- Sits between a coil spring and a small piston seal in a pipette. It passes the spring's force to the seal and keeps the piston straight, so that the seal carries no side load.
- Datum: the seal's upper face, 8 mm across.
- Chamber round it: 11.5 mm bore at the datum, slightly wider above.
- Spring: 10.8 mm outside, 0.7 mm wire, pressing with 3 to 7 N. It needs centring.
- Piston: polished steel, 1.28 mm across, sliding up to 22 mm, dry. It is pushed in from above at assembly.
- The piston's cap, about 4 mm across, comes down to 5 mm above the datum.
- 30,000 a year.

Dry sliding on polished steel points to acetal, and the small round shape to injection moulding.

The body is a disc 11.28 mm across and 1.5 mm thick, with about 0.1 mm of play all round in the chamber. Its flat underside covers the whole seal and spreads the 7 N.

The centre hole is 1.40 mm, which leaves 0.06 mm round the piston: close enough to guide, loose enough not to add a second tight fit. It is 1 mm long, and a countersink above it leads the piston in.

A ring 2 mm high stands on the disc inside the spring. It is 9.2 mm across at its foot against the spring's 9.4 mm bore, and tapers so that the coil drops over it. At 3.5 mm total height it stays 1.5 mm below the piston's cap at the bottom of the stroke.

A small flat on the rim keeps the gate's stub inside the circle, clear of the chamber wall.

CAD program (FreeCAD, mm):

```python
"""Seal retainer. Its bore guides the piston, and keeps side loads off the seal."""

import FreeCAD as App
import Part
from FreeCAD import Vector

GATE_FLAT = 0.4  # keeps a gate's stub inside a flange's circle
PISTON_D = 1.28
CHAMBER_D = 12
RETAINER_T = 1.5


def half_section(*points):
    """The face through (radius, z) points, to be revolved."""
    return Part.Face(Part.makePolygon([Vector(r, 0, z) for r, z in points + points[:1]]))


rim, guide = CHAMBER_D / 2 - 0.36, PISTON_D / 2 + 0.06
retainer = half_section(
    (guide, 0), (rim, 0), (rim, RETAINER_T),
    (4.6, RETAINER_T), (4.4, RETAINER_T + 2), (3.4, RETAINER_T + 2), (3.3, RETAINER_T),
    (1.2, RETAINER_T), (guide, 1),
).revolve(Vector(0, 0, 0), Vector(0, 0, 1), 360)
retainer = retainer.cut(Part.makeBox(GATE_FLAT + 1, 2 * rim, RETAINER_T + 2, Vector(rim - GATE_FLAT, -rim, -1)))

result = retainer
Part.show(result)
```
